This part closes the back of an electric furnace's welded steel casing and lets heater leads, probes and an earth rod out. Positions are from the centre of the opening.

- Opening: 990 wide, 1034 high, between side sheets, base plate and top angle. Corner angles overlap it from behind by 35 at the sides, the top angle by 37.
- Twelve ceramic sleeves, 15.8 in diameter, pass through at x ±342; the lowest pair is at -310.5, the others follow every 114 upward. Brickwork scatters them by up to 3 in any direction.
- Two probes, 6 in diameter, at x ±295, height -375. Each screws into a boss that is welded to the outside of this part, centred on the probe's hole.
- Earth rod, 6 in diameter, at x 0, height -330, through a 16 hole in the lining.
- Four cover posts to be welded on at ±250, ±400; each has a locating spigot 7.8 in diameter and 1.5 long.
- Insulation is cemented to the inside; outside is the terminal room, whose air reaches about 80 °C. Heat flows out through this part, so it gets hotter than that.
- 60 a year.

The sheet has to fill a welded frame and give every lead room for the scatter of the brickwork. A flat S235 sheet, 2 thick, does this: the angles behind its edges stiffen it, so it needs no folds. It is 988 x 1032 and is welded in along the laps, and at its foot to the base plate. At the full size of the opening, 990 x 1034, it would have no play, and a frame that is slightly tight would not take it. So the outline is 1 less at each side and 2 less at the top; the laps are still 34 and 35. The foot is not cut back: the sheet stands on the base plate, which keeps the holes at their height.

Laser cutting makes the outline and all 19 holes in one setting, so the hole pattern needs no jig. The twelve sleeve holes are 24 in diameter. Round a 15.8 sleeve that leaves 4.1. With its play the sheet can sit up to 1 to one side; the 3.1 then left is still more than the 3 of scatter, so no sleeve is forced against the steel.

The probe holes are 8, which leaves 1 round the sheath. The earth rod's hole is 16, to match the lining. The four post holes are 8 for spigots of 7.8: they place the posts for welding, and the 2 mm sheet is deeper than the 1.5 spigot, so nothing stands out toward the insulation.

The model, in build123d:

```python
"""Rear sheet, drawn lying flat: y is the height from the opening's centre, and z = 0 is the outer face."""

from build123d import *

LOW = (Align.CENTER, Align.CENTER, Align.MIN)
SIDES = (-1, 1)
BODY_W = 1000
BODY_H = 1040
BODY_Z0 = 630
BODY_Z1, BODY_ZM = BODY_Z0 + BODY_H, BODY_Z0 + BODY_H / 2
FRAME_T = 3
SHEET = 2
IN_X = BODY_W / 2 - FRAME_T - SHEET
IN_Z0, IN_Z1 = BODY_Z0 + FRAME_T, BODY_Z1 - FRAME_T
PLAY = 1  # to the opening at each side, and twice that at the top; the foot stands on the base plate
COLLAR_W = 830
COLLAR_H = 864
COLLAR_B = 76
COLLAR_Z0 = BODY_ZM - COLLAR_H / 2
SILL_Z = COLLAR_Z0 + COLLAR_B
MORTAR = 1  # joint between two bricks of the lining
BRICK_L, BRICK_H, BRICK_T = 228, 114, 50
CLOSER_L = COLLAR_W - 3 * BRICK_L
BACKING = 65
COURSES = 7
ROOM_Z0 = IN_Z0 + BACKING + BRICK_T
COURSE_ZS = [ROOM_Z0 + MORTAR / 2 + (k + 0.5) * BRICK_H for k in range(COURSES)]
COIL_X = COLLAR_W / 2 - CLOSER_L / 2
COIL_BORE = 22
SUPPORT_D = 20
PEG_D = 16
SUPPORT_RISE = (PEG_D + SUPPORT_D) / 2  # above the middle of the course
COIL_RISE = SUPPORT_RISE - (COIL_BORE - SUPPORT_D) / 2
LEAD_OFF = 17
LEAD_RISE = COIL_RISE + LEAD_OFF
SLEEVE_PORT = 24
PROBE_X, PROBE_Z = 295, 775  # at the foot of the ducts, in the air that has passed all coils and goes to the charge
PROBE_D = 6
GUARD_POSTS = (500, 800)
SPIGOT_HOLE = 8
BOX_T = 2
BOX_FOOT_Z = SILL_Z + BOX_T  # underside of the steel air box in the chamber
HEARTH_Z = 844
EARTH_ROD_Z = (BOX_FOOT_Z + HEARTH_Z) / 2  # the rod is welded to the air box, midway between its underside and its floor plate
EARTH_ROD_HOLE = 16


def corners(size):
    return [(u * size[0] / 2, v * size[1] / 2) for u in SIDES for v in SIDES]


def plate(length, width, t, holes=()):
    """A flat plate, board or brick on z = 0, with through holes (x, y, diameter)."""
    with BuildPart() as flat:
        Box(length, width, t, align=LOW)
        for x, y, d in holes:
            with Locations((x, y, t)):
                Hole(d / 2)
    return flat.part


leads = [(side * COIL_X, z + LEAD_RISE - BODY_ZM, SLEEVE_PORT) for side in SIDES for z in COURSE_ZS[:-1]]
probes = [(side * PROBE_X, PROBE_Z - BODY_ZM, PROBE_D + 2) for side in SIDES]
posts = [(u, v, SPIGOT_HOLE) for u, v in corners(GUARD_POSTS)]

holes = [*leads, *probes, *posts, (0, EARTH_ROD_Z - BODY_ZM, EARTH_ROD_HOLE)]

# The sheet's middle is PLAY below the opening's centre, from which the holes are measured
result = Pos(0, -PLAY) * plate(2 * (IN_X - PLAY), IN_Z1 - IN_Z0 - 2 * PLAY, SHEET, [(x, y + PLAY, d) for x, y, d in holes])
```
